Half of a servo's gearbox housing, 3,000 a year, for dry rooms. Datum: output axis x = y = 0, joint face z = 0, millimetres.
- Output bush: 12 diameter, 8 long, flange 16 × 2, thrust face z 5.1; 900 N sideways.
- Gear pins fixed in the other half: 3 mm at (-8.25, -39.71) and (7.22, -45.45), tips z 7.9; 4 mm at (8.55, -23.49), tip z 9.4, up to 860 N. Their gears thrust at z 5.1.
- Motor at (0, -54): face z 9, can 35.8 across, pilot 13 × 3, two M3 threads 25 apart along x.
- Circuit board: underside z 16.9, M3 screws on 35 × 25 round the output.
- Other half: 3 mm dowels at (-26, 7) and (-26, -51), 5 high; M3 screws at (±26, 19.3), (±26, -61.8), (26, -7), (-26, -11.5).
- Gears reach z 5; the largest is 41.3 across, on the output axis.

This half holds bearings, motor and board in line against side loads of up to 900 N. It has a shallow room on one side and posts, bosses and ribs on the other, so at 3,000 a year I die-cast it in A380, with 2 mm walls and 3° of draft.

Casting can't hold the gear centres. Joint, thrust pads, motor pad, post tops, bush seat and pin holes are therefore machined. One dowel hole is round and the other a slot, so the spacing of the dowels can't jam the joint. Pin holes have 0.06 mm of room, because the dowels alone should locate.

The motor screws are countersunk from the gear room, since the motor's threads face it. The small pins' holes run through, under the motor, which shuts the pins in. The large pin lies outside the can, so its hole is blind in a boss. Ribs run from the bush to the four posts and along the top.

The part in build123d (millimetres):

```python
"""Motor-side case."""

import math
from build123d import *

def polar(radius, angle, centre=(0, 0)):
    return centre[0] + radius * math.cos(math.radians(angle)), centre[1] + radius * math.sin(math.radians(angle))


def bearing(a, b):
    """The direction from point a to point b, in degrees."""
    return math.degrees(math.atan2(b[1] - a[1], b[0] - a[0]))


def apex(a, to_a, b, to_b):
    """The point at these distances from a and b, on the left of the line from a to b."""
    base = math.dist(a, b)
    return polar(to_a, bearing(a, b) + math.degrees(math.acos((to_a**2 + base**2 - to_b**2) / (2 * to_a * base))), a)


STAGE_1, STAGE_2, STAGE_3, STAGE_4 = (0.5, 12, 54), (0.5, 12, 54), (0.8, 11, 44), (1.0, 10, 40)
CENTRES_1, CENTRES_2, CENTRES_3, CENTRES_4 = (m * (z1 + z2) / 2 for m, z1, z2 in (STAGE_1, STAGE_2, STAGE_3, STAGE_4))
OUTPUT_AT, MOTOR_AT = (0, 0), (0, -54)
FIRST_AT = polar(CENTRES_1, 120, MOTOR_AT)
THIRD_AT = polar(CENTRES_4, -70)
SECOND_AT = apex(THIRD_AT, CENTRES_3, FIRST_AT, CENTRES_2)
SMALL_PIN_D = 3
LARGE_PIN_D = 4
PIN_SLIP = 0.06
DOWEL_SLIP = 0.02
HUB_D = 4.6  # makes the first two pinions up to the length between the thrust pads
LEAD_IN = 0.3
CASE_W, CASE_L, CASE_END_Y = 60.5, 95.5, 23.5
BOW_R, CORNER_R, EDGE_R = 63, 3.5, 0.8
UPPER_H, LOWER_H = 7.5, 8.5
WALL, DRAFT = 2, 3
ROOT_R, ROOM_CORNER_R, LUG_R = 0.8, 1.4, 3
STOCK = 0.5  # on the castings' machined faces
SCREW_X, END_SCREW_Y, BOW_SCREW_Y, NEAR_SCREW_Y = 26, 19.3, -61.8, -7
FAR_SCREW_Y = -11.5
CORNER_SCREWS = [(side * SCREW_X, y) for side in (1, -1) for y in (END_SCREW_Y, BOW_SCREW_Y)]
SIDE_SCREWS = [(SCREW_X, NEAR_SCREW_Y), (-SCREW_X, FAR_SCREW_Y)]
CASE_SCREWS = CORNER_SCREWS + SIDE_SCREWS
DOWELS = [(-SCREW_X, 7), (-SCREW_X, -51)]  # the first goes into a round hole, the second into a slot
DOWEL_D = 3
DOWEL_DEPTH = 5.7
DOWEL_SLOT = 0.6
PRY_D, PRY_IN, PRY_H = 10, 1.3, 1  # a notch for a screwdriver beside each dowel
PRY_NOTCHES = [(PRY_IN - (CASE_W + PRY_D) / 2, y) for _, y in DOWELS]
M3 = 3
M3_CLEAR = 3.4
M3_SINK_D = 7.7
M3_TAP_DRILL = 2.5
RIB_X, RIB_W, RIB_H, RIB_RAMP, RIB_BLEND = 16.5, 1.8, 1.3, 4, 0.5
MOTOR_PAD_D, MOTOR_PAD_H = 32, 1.5
POST_X, POST_Y, POST_H, POST_FOOT_D, POST_FOOT_H = 17.5, 12.5, 9.4, 14, 1
POST_D, POST_THREAD = 6.5, 6
POSTS = [(sx * POST_X, sy * POST_Y) for sx, sy in ((1, 1), (-1, 1), (-1, -1), (1, -1))]
POST_CORE = (3.5, 2.2)
THRUST_H = 0.4  # faced pads round the pins, and the bushes' flanges, stand so far into the gear room
PIN_BOSS_D = 7.5
LARGE_BOSS_H, LARGE_SEAT_DEPTH = 5.2, 5.7  # a blind seat shuts the large pin in; the motor covers the small ones
BUSH_D, BUSH_L, BUSH_FLANGE_D, BUSH_FLANGE_T = 12, 8, 16, 2  # ISO 2795 flanged bush
BUSH_BOSS_D, BUSH_STEP_D, BUSH_STEP_H = 16, 19.5, 1.5  # the boss steps out round the flange's recess
FLANGE_ROOM = 0.4
BUSH_BOSS_H = BUSH_L - WALL - THRUST_H
GEAR_PINS = [(FIRST_AT, SMALL_PIN_D), (SECOND_AT, SMALL_PIN_D), (THIRD_AT, LARGE_PIN_D)]
FLOOR_PADS = [(at, 2 * d) for at, d in GEAR_PINS]
CEILING_PADS = [(at, HUB_D if at == SECOND_AT else d) for at, d in FLOOR_PADS]  # the first wheel's teeth pass beside the second pad
SHAFT_OUT = 30
SEAM_Z = SHAFT_OUT + LOWER_H
TOP_Z = SEAM_Z + UPPER_H
CEILING_Z = TOP_Z - WALL - THRUST_H
MOTOR_Z = TOP_Z + MOTOR_PAD_H
BOARD_Z = TOP_Z + POST_H
PILOT_D = 13
MOTOR_SCREW_X = 12.5
MOTOR_SCREWS = [(MOTOR_AT[0] + side * MOTOR_SCREW_X, MOTOR_AT[1]) for side in (1, -1)]
FROM_BELOW = (Align.CENTER, Align.CENTER, Align.MIN)
FROM_ABOVE = (Align.CENTER, Align.CENTER, Align.MAX)
SLOPE = math.tan(math.radians(DRAFT))


def turned(*points):
    """A solid of revolution about Z through (radius, z) points."""
    with BuildPart() as solid:
        with BuildSketch(Plane.XZ):
            Polygon(*points, align=None)
        revolve(axis=Axis.Z)
    return solid.part


def bore(d, start, end, lead_start=LEAD_IN, lead_end=0.0):
    """The room of a hole along Z, with a lead-in at either mouth."""
    way, r = math.copysign(1, end - start), d / 2
    first = [(r + lead_start, start), (r, start + way * lead_start)] if lead_start else [(r, start)]
    last = [(r, end - way * lead_end), (r + lead_end, end)] if lead_end else [(r, end)]
    return turned((0, start), *first, *last, (0, end))


def cone(d, start, end):
    """A cast boss or core pin along Z, d across at its end and drafted from there to its start."""
    return turned((0, start), (d / 2 + abs(end - start) * SLOPE, start), (d / 2, end), (0, end))


def case_outline(inset=0.0):
    half, end, tip = CASE_W / 2 - inset, CASE_END_Y - inset, CASE_END_Y - CASE_L + inset
    radius = BOW_R - inset
    shoulder = tip + radius - math.sqrt(radius**2 - half**2)
    with BuildSketch() as sketch:
        with BuildLine():
            Polyline((half, shoulder), (half, end), (-half, end), (-half, shoulder))
            ThreePointArc((-half, shoulder), (0, tip), (half, shoulder))
        make_face()
        fillet(sketch.vertices(), CORNER_R - inset)
    return sketch.sketch


def room_outline():
    """The gear room at the joint, between the lugs of screws and dowels."""
    reach = 4 * LUG_R
    with BuildSketch() as sketch:
        add(case_outline(WALL))
        for x, y in CORNER_SCREWS:
            with Locations((x + math.copysign(reach / 2 - LUG_R, x), y + math.copysign(reach / 2 - LUG_R, y))):
                RectangleRounded(reach, reach, LUG_R, mode=Mode.SUBTRACT)
        with Locations(*SIDE_SCREWS, *DOWELS):
            Circle(LUG_R, mode=Mode.SUBTRACT)
        corners = [v for v in sketch.vertices() if abs(v.X) > CASE_W / 2 - WALL - 0.01 or not BOW_SCREW_Y - 1 < v.Y < END_SCREW_Y + 1]
        fillet(corners, ROOM_CORNER_R)
    return sketch.sketch


def tray(outline, height, radius):
    """A drafted block that stands on the casting's joint face, with its far edge rounded."""
    with BuildPart() as block:
        extrude(outline.moved(Pos(0, 0, -STOCK)), amount=height + STOCK, dir=(0, 0, 1))
        draft(block.faces().sort_by(Axis.Z)[1:-1], Plane.XY, DRAFT)
        fillet(block.edges().group_by(Axis.Z)[-1], radius)
    return block.part


def rib(a, b, face):
    """A rib on the outer face from point a to point b, blended into the face."""
    way, root = (Vector(b) - Vector(a)).normalized(), RIB_W / 2
    side, top = root - RIB_BLEND * 4 * SLOPE, root - RIB_H * 4 * SLOPE
    with BuildPart() as solid:
        with BuildSketch(Plane((*a, face), x_dir=(-way.Y, way.X, 0), z_dir=way)):
            with BuildLine():
                Polyline((-side, RIB_BLEND), (-top, RIB_H), (top, RIB_H), (side, RIB_BLEND))
                RadiusArc((side, RIB_BLEND), (root + RIB_BLEND, 0), -ROOT_R)
                Line((root + RIB_BLEND, 0), (-root - RIB_BLEND, 0))
                RadiusArc((-root - RIB_BLEND, 0), (-side, RIB_BLEND), -ROOT_R)
            make_face()
        extrude(amount=math.dist(a, b), dir=way)
    return solid.part


def bush_boss(face):
    with BuildPart() as boss:
        add(cone(BUSH_STEP_D, face, face + BUSH_STEP_H))
        add(cone(BUSH_BOSS_D, face + BUSH_STEP_H, face + BUSH_BOSS_H))
    return boss.part


def gear_room(height, pads):
    """What the core forms in a half of this height: the room, less the thrust pads, and the bush's cored recess and seat."""
    floor = height - WALL
    with BuildPart() as room:
        add(tray(room_outline(), floor, ROOT_R))
        for at, d in pads:
            with Locations(at):
                add(turned((0, floor), (d / 2 + THRUST_H, floor), (d / 2 - STOCK, floor - THRUST_H - STOCK), (0, floor - THRUST_H - STOCK)), mode=Mode.SUBTRACT)
        add(cone(BUSH_FLANGE_D - 2 * STOCK, floor - 1, floor - THRUST_H + BUSH_FLANGE_T - STOCK))
        add(cone(BUSH_D - 3 * STOCK, floor - 1, height + BUSH_BOSS_H))
    return room.part


def motor_side_outside():
    """The motor-side casting as its cavity forms it."""
    pad_top = UPPER_H + MOTOR_PAD_H + STOCK
    rib_end = CASE_END_Y - CASE_L + BOW_R - math.sqrt(BOW_R**2 - RIB_X**2) + 2 * EDGE_R
    with BuildPart() as solid:
        add(tray(case_outline(), UPPER_H, EDGE_R))
        with Locations(MOTOR_AT):
            add(cone(MOTOR_PAD_D, UPPER_H, pad_top))
        with Locations(FIRST_AT):
            add(cone(PIN_BOSS_D, UPPER_H, pad_top))
        with Locations(THIRD_AT):
            add(cone(PIN_BOSS_D, UPPER_H, UPPER_H + LARGE_BOSS_H))
        add(bush_boss(UPPER_H))
        fillet([e for e in solid.edges() if abs(e.center().Z - UPPER_H) < 0.01 and e.geom_type == GeomType.CIRCLE and CORNER_R < e.radius < BOW_R / 2], ROOT_R / 2)
        root, foot, top = POST_D / 2 + POST_H * SLOPE, UPPER_H + POST_FOOT_H, UPPER_H + POST_H + STOCK
        with Locations(*POSTS):
            add(turned((0, UPPER_H), (POST_FOOT_D / 2, UPPER_H), (root + ROOT_R, foot), (root, foot + ROOT_R), (POST_D / 2, top), (0, top)))
        for x in (RIB_X, -RIB_X):
            with BuildPart():
                add(rib((x, rib_end), (x, POST_Y), UPPER_H))
                split(bisect_by=Plane((x, rib_end + 0.1, UPPER_H), z_dir=(0, -RIB_H, RIB_RAMP)), keep=Keep.BOTTOM)
        for post in POSTS:
            add(rib(OUTPUT_AT, post, UPPER_H))
    return solid.part


def motor_side_inside():
    """What the core forms in the motor-side casting."""
    with BuildPart() as room:
        add(gear_room(UPPER_H, CEILING_PADS))
        with Locations(MOTOR_AT):
            add(cone(PILOT_D - 3 * STOCK, UPPER_H - WALL - 1, UPPER_H + MOTOR_PAD_H + STOCK))
        with Locations(*POSTS):
            add(cone(POST_CORE[0], UPPER_H - WALL, UPPER_H - WALL + POST_CORE[1]))
    return room.part


def bush_seat(face, way):
    """The reamed seat of an output bush with the recess for its flange, from the flange's thrust face outward."""
    recess, shoulder = (BUSH_FLANGE_D + FLANGE_ROOM) / 2, face + way * BUSH_FLANGE_T
    r, end = BUSH_D / 2, face + way * BUSH_L
    return turned((0, face), (recess, face), (recess, shoulder), (r + LEAD_IN, shoulder), (r, shoulder + way * LEAD_IN * math.sqrt(3)), (r, end), (0, end))


ceiling, pad, post = CEILING_Z - SEAM_Z, MOTOR_Z - SEAM_Z, BOARD_Z - SEAM_Z
with BuildPart() as case:
    add(motor_side_outside())
    add(motor_side_inside(), mode=Mode.SUBTRACT)
    split(bisect_by=Plane.XY, keep=Keep.TOP)
    split(bisect_by=Plane.XY.offset(post), keep=Keep.BOTTOM)
    with Locations((*MOTOR_AT, pad)):
        Cylinder(MOTOR_PAD_D / 2 + PIN_BOSS_D, 2 * STOCK, align=FROM_BELOW, mode=Mode.SUBTRACT)
    for at, d in CEILING_PADS:
        with Locations((*at, ceiling)):
            Cylinder(d / 2 + STOCK, 2 * STOCK, align=FROM_ABOVE, mode=Mode.SUBTRACT)
    add(bush_seat(ceiling, 1), mode=Mode.SUBTRACT)
    with Locations(MOTOR_AT):
        add(bore(PILOT_D, UPPER_H - WALL, pad, 0, LEAD_IN), mode=Mode.SUBTRACT)
    with Locations(*MOTOR_SCREWS):
        add(bore(M3_CLEAR, UPPER_H - WALL, pad, (M3_SINK_D - M3_CLEAR) / 2), mode=Mode.SUBTRACT)
    for at, d in GEAR_PINS:
        with Locations(at):
            add(bore(d + PIN_SLIP, ceiling, ceiling + LARGE_SEAT_DEPTH if d == LARGE_PIN_D else post), mode=Mode.SUBTRACT)
    with Locations(DOWELS[0]):
        add(bore(DOWEL_D + DOWEL_SLIP, 0, DOWEL_DEPTH), mode=Mode.SUBTRACT)
    with BuildSketch(), Locations(DOWELS[1]):
        SlotCenterToCenter(DOWEL_SLOT, DOWEL_D + DOWEL_SLIP, rotation=bearing(*DOWELS))
    extrude(amount=DOWEL_DEPTH, mode=Mode.SUBTRACT)
    chamfer(case.edges(Select.LAST).group_by(Axis.Z)[0], LEAD_IN)
    with Locations(*PRY_NOTCHES):
        Cylinder(PRY_D / 2, PRY_H, align=FROM_BELOW, mode=Mode.SUBTRACT)
    with Locations(*CASE_SCREWS):
        add(bore(M3, 0, UPPER_H, LEAD_IN, LEAD_IN), mode=Mode.SUBTRACT)
    with Locations(*POSTS):
        add(bore(M3, post, post - POST_THREAD), mode=Mode.SUBTRACT)
        add(bore(M3_TAP_DRILL, post, post - POST_THREAD - 1, 0), mode=Mode.SUBTRACT)

result = case.part
```
